A drone's hand-tilted camera hangs on two stub axles in front of the body. This piece encloses them on one side of the plane through their axis; two are used per aircraft, 400,000 a year. Datum: the tilt axis along y, x forward, in mm.

- Axles 2.6 diameter, ending at y ±8.8, each with a rubber ring 2.5 inside and 1.0 thick at y ±7.4. The squeezed rings must hold the camera's angle.
- Camera housing: y ±6.5, turning 90°, and up to 5.3 behind the axis where it passes the holder.
- Body: the front wall is at x -6.8. Behind it, a gap of 1.6 either side of the axis plane receives the holder.
- Two upright 1.4 screws cross that gap at (-10.5, ±7.2) and clamp what lies in it.
- Between the screws, a second camera's flat cable, 4.2 wide, rises through the gap at (-11.1, 0).
- A 6 N knock pushes the camera rearward.

The axles are in one piece with the camera, so the holder is split through their axis and closed over them. I make the half so that it also fits itself turned over. A peg at y 6.6 enters a hole at y -6.6, and one ABS mould makes both halves.

The flat part is 1.6 mm thick and fills the body's gap, where the two screws pass through it and clamp it. Between them it is open over y ±4.2 behind x -8.4, which leaves the flat cable 2.1 mm on either side. A bar across the back joins the sides behind x -6.8, clear of the turning housing. From there an arm 2.9 mm high runs to each cheek, and a rearward knock mainly compresses it.

The cheeks have a radius of 3.9 mm and start at y 6.75, 0.25 mm from the housing. Each has a half-round seat of 4.2 mm, which squeezes the ring from 1.0 to 0.8 mm, and beyond it a 2.8 mm bore for the axle. A round boss closes over the axle's end.

The model, in build123d:

```python
"""Yoke half. From the tilt axis, its joint face at z = 0; the lower half is the same piece turned over."""

import math
from build123d import *

ADD = Mode.ADD
CUT = Mode.SUBTRACT
SIDES = (1, -1)  # left, right
DRAFT = 0.6  # degrees, where a call gives no other; the arms and the peg have 1
SCREW_HOLE = 1.5
REAR_PIVOT = (-23.3, 18.2, 6.6)
FOLD_PLAY, BEARING_PLAY = 0.1, 0.2
NECK_TOP = 3.6
LOW_SEAM = REAR_PIVOT[2] + NECK_TOP + FOLD_PLAY
HULL_FRONT = 24.0
YOKE_POST = (20.3, 7.2)
CAMERA_AXIS = (30.8, 0, 11.9)
AXLE_D = 2.6
AXLE_END = 8.8
RING_SEAT_D = 4.2
CHEEK_R, CHEEK_IN, CHEEK_OUT, BOSS_R, BOSS_OUT, CHEEK_BEVEL = 3.9, 6.75, 9.6, 1.9, 11.4, 1.0
YOKE_H = CAMERA_AXIS[2] - LOW_SEAM


def cos(angle):
    return math.cos(math.radians(angle))


def tan(angle):
    return math.tan(math.radians(angle))


def outline(corners, inset=0.0, plane=Plane.XY):
    """A face through corners (x, y, radius), its edges moved inward by inset: one figure, or one for the edge after each corner."""
    n = len(corners)
    points, radii = [Vector(c[0], c[1]) for c in corners], [c[2] if len(c) > 2 else 0 for c in corners]
    insets = inset if isinstance(inset, list) else [inset] * n
    hand = math.copysign(1, sum(points[k - 1].cross(points[k]).Z for k in range(n)))
    ways = [(points[(k + 1) % n] - points[k]).normalized() for k in range(n)]
    inward = [Vector(-w.Y, w.X) * hand for w in ways]
    arcs = []
    for k in range(n):
        a, b, turn = ways[k - 1], ways[k], ways[k - 1].cross(ways[k]).Z * hand
        corner = points[k] + (b * insets[k - 1] - a * insets[k]) / turn
        radius = radii[k] and max(radii[k] - math.copysign(1, turn) * min(insets[k - 1], insets[k]), 0.15)
        half = a.get_angle(b) / 2
        arcs.append((corner - a * radius * tan(half), corner + (b - a).normalized() * radius * (1 / cos(half) - 1), corner + b * radius * tan(half), radius))
    edges = []
    for k, (start, middle, end, radius) in enumerate(arcs):
        edges += [Edge.make_three_point_arc(start, middle, end)] if radius else []
        edges.append(Edge.make_line(end, arcs[(k + 1) % n][0]))
    return plane * Face(Wire(edges))


def whole(half):
    """The corners of a left half and their mirror images."""
    return [*half, *[(c[0], -c[1], *c[2:]) for c in half[::-1] if c[1]]]


def sided(corners, side):
    return [(c[0], side * c[1], *c[2:]) for c in corners]


def pair(spot):
    return [(spot[0], s * spot[1]) for s in SIDES]


def rectangle(x0, x1, y0, y1, radius=0):
    return [(x0, y0, radius), (x1, y0, radius), (x1, y1, radius), (x0, y1, radius)]


def drafted(corners, levels, mode=ADD, plane=Plane.XY):
    """One outline lofted through levels (height, inset)."""
    return loft([outline(corners, inset, plane.offset(z)) for z, inset in levels], ruled=True, mode=mode)


def rib(corners, root, tip, mode=ADD, draft=DRAFT):
    """A rib or pocket that has its size at the tip and grows toward the root."""
    return drafted(corners, [(root, -abs(tip - root) * tan(draft)), (tip, 0)], mode)


def block(corners, z0, z1, mode=ADD, inset=0.0):
    return extrude(outline(corners, inset, Plane.XY.offset(z0)), z1 - z0, dir=(0, 0, 1), mode=mode)


def post(spots, d, root, tip, mode=ADD, draft=DRAFT):
    """Round posts or cored holes, d across at the tip."""
    height, wide = abs(tip - root), d / 2 + abs(tip - root) * tan(draft)
    with Locations(*[(x, y, (root + tip) / 2) for x, y in spots]):
        if draft:
            Cone(*((wide, d / 2) if tip > root else (d / 2, wide)), height, rotation=(0, 0, 13), mode=mode)
        else:
            Cylinder(d / 2, height, rotation=(0, 0, 13), mode=mode)


def hole(spots, d, mouth, floor, lead=0.0):
    """Straight holes, with a lead-in at the mouth."""
    post(spots, d, mouth, floor, CUT, 0)
    if lead:
        post(spots, d - 0.1, mouth, mouth + math.copysign(lead + 0.05, floor - mouth), CUT, 45)


def rod(start, way, d, length, mode=ADD):
    with Locations(Plane(start, z_dir=way)):
        Cylinder(d / 2, length, align=(Align.CENTER, Align.CENTER, Align.MIN), mode=mode)


RING_Y = CHEEK_IN + 0.65


def yoke_seats(mode):
    """The bores of the axles and their rubber rings."""
    rod((0, -AXLE_END - 0.15, 0), (0, 1, 0), AXLE_D + BEARING_PLAY, 2 * AXLE_END + 0.3, mode)
    rod((0, -RING_Y - 0.65, 0), (0, 1, 0), RING_SEAT_D, 2 * RING_Y + 1.3, mode)


wall, screw = HULL_FRONT - CAMERA_AXIS[0], (YOKE_POST[0] - CAMERA_AXIS[0], YOKE_POST[1])
cheek = [(0, CHEEK_IN), (CHEEK_R, CHEEK_IN + 0.06), (CHEEK_R, CHEEK_OUT - 0.7), (CHEEK_R - CHEEK_BEVEL, CHEEK_OUT + 0.1), (BOSS_R, CHEEK_OUT + 0.3), (BOSS_R - 0.05, BOSS_OUT, 0.4), (0, BOSS_OUT)]
with BuildPart() as yoke:
    for s in SIDES:
        revolve(outline(sided(cheek, s)), Axis.Y)
    block(rectangle(-9, 9, -15, 15), -9, 0, CUT)
    plan = [(wall - 1.6, 4.2, 0), (screw[0] - 2.2, 4.2, 1.5), (screw[0] - 2.2, 9.3, 1.5), (-1, 9.3, 0), (-1, CHEEK_IN + 0.1, 0), (wall, CHEEK_IN + 0.1, 0)]
    block(whole(plan), 0, YOKE_H)
    for s in SIDES:
        rib(rectangle(wall + 0.4, -1, s * (CHEEK_IN + 0.15), s * 8.8), 0, 2.9, draft=1)
    yoke_seats(CUT)
    hole(pair(screw), SCREW_HOLE, 0, YOKE_H)
    post([(wall - 1.5, 6.6)], 1.1, 0, -1.0, draft=1)  # a peg and its hole locate the halves
    hole([(wall - 1.5, -6.6)], 1.2, 0, YOKE_H)

result = yoke.part
```
